In a pen whose needle depth is set by turning a ring, this piece converts the turn into 2.5 mm of straight travel and carries the detachable grip. Take the grip's rear face at zero depth as datum: the ring's two-start trapezoidal thread, 3 mm lead, 12.5 mm core and 14.3 mm root, runs from 2.95 to 7.95 mm behind it, then a 14.4 mm clearance ends at a floor 10.95 mm behind. A fixed aluminium hexagon, 6 mm across flats, extends from 3 mm ahead to 10.4 mm behind and must stop the piece turning; the grip has an M11 x 0.75 socket 6.3 mm deep, skin pressure pushes back with 10 N, and 2,000 pieces are needed a year.

This part slides and screws against aluminium on both sides, so I use brass C360, which runs well on it and cuts cleanly. It is turned, threaded and broached.

The hexagonal hole is 6.1 mm across flats and goes right through, so the broach can pass. At least 10 mm of it stays on the hexagon.

The 14 mm thread is 7 mm long. At zero depth about 4 mm of it engages the ring, and at full depth all 5 mm of the ring's thread is used. The rear end then still clears the floor by 1.45 mm.

A stub 5 mm long carries the M11 x 0.75 thread, and the face of the larger diameter is the grip's stop. A relief groove beside that face, turned down to 10 mm diameter, lets the threading tool run out and the grip seat fully. It leaves about 1.5 mm of brass over the hexagon's corners.

CAD program (CadQuery, mm):

```python
"""Depth sleeve."""

from math import cos, radians, tan
import cadquery as cq

PLAY = 0.1
DEPTH_STEP = 0.25
CLICK = 30
LEAD = DEPTH_STEP * 360 / CLICK
STARTS = 2
GRIP_THREAD = 11
RELIEF = 1.3
SLEEVE_STUB = 5
DEPTH_THREAD, SLEEVE_L, HEX = 14, 7, 6  # trapezoidal, lead 3, two starts, cut to a backlash of 0.06
PITCH = LEAD / STARTS
FLANK = 15
THREAD_TIP = 0.5
SLEEVE_ROOT = 12.2
CHAMFER = 0.5
SLEEVE_SECTION = [
    (-SLEEVE_STUB, HEX),
    (-SLEEVE_STUB, GRIP_THREAD - 2 * CHAMFER),
    (-SLEEVE_STUB + CHAMFER, GRIP_THREAD),
    (-RELIEF, GRIP_THREAD),
    (-RELIEF, 10),
    (0, 10),
    (0, DEPTH_THREAD - 2 * CHAMFER),
    (CHAMFER, DEPTH_THREAD),
    (SLEEVE_L - CHAMFER, DEPTH_THREAD),
    (SLEEVE_L, DEPTH_THREAD - 2 * CHAMFER),
    (SLEEVE_L, HEX),
]


def thread_grooves(crest, root, first, count, lead=LEAD, tip=THREAD_TIP):
    """Turns of a trapezoidal groove about x, one pitch apart."""
    deep = (root - crest) / 2 * 1.2
    wide = tip / 2 + abs(deep) * tan(radians(FLANK))
    turn = (
        cq.Workplane("XZ")
        .polyline([
            (root / 2, -tip / 2),
            (root / 2 - deep, -wide),
            (root / 2 - deep, wide),
            (root / 2, tip / 2),
        ])
        .close()
        .sweep(cq.Wire.makeHelix(lead, lead, root / 2), isFrenet=True)
        .rotate((0, 0, 0), (0, 1, 0), 90)
    )
    return [turn.translate((first + k * PITCH, 0, 0)) for k in range(count)]


sleeve = (
    cq.Workplane("XY")
    .polyline([(x, d / 2) for x, d in SLEEVE_SECTION])
    .close()
    .revolve(360, (0, 0, 0), (1, 0, 0))
)
for groove in thread_grooves(DEPTH_THREAD, SLEEVE_ROOT, -LEAD - PITCH, 9):
    sleeve = sleeve.cut(groove)

hexagon = cq.Workplane("YZ").polygon(6, (HEX + PLAY) / cos(radians(30))).extrude(SLEEVE_L, both=True)

result = sleeve.cut(hexagon)
```
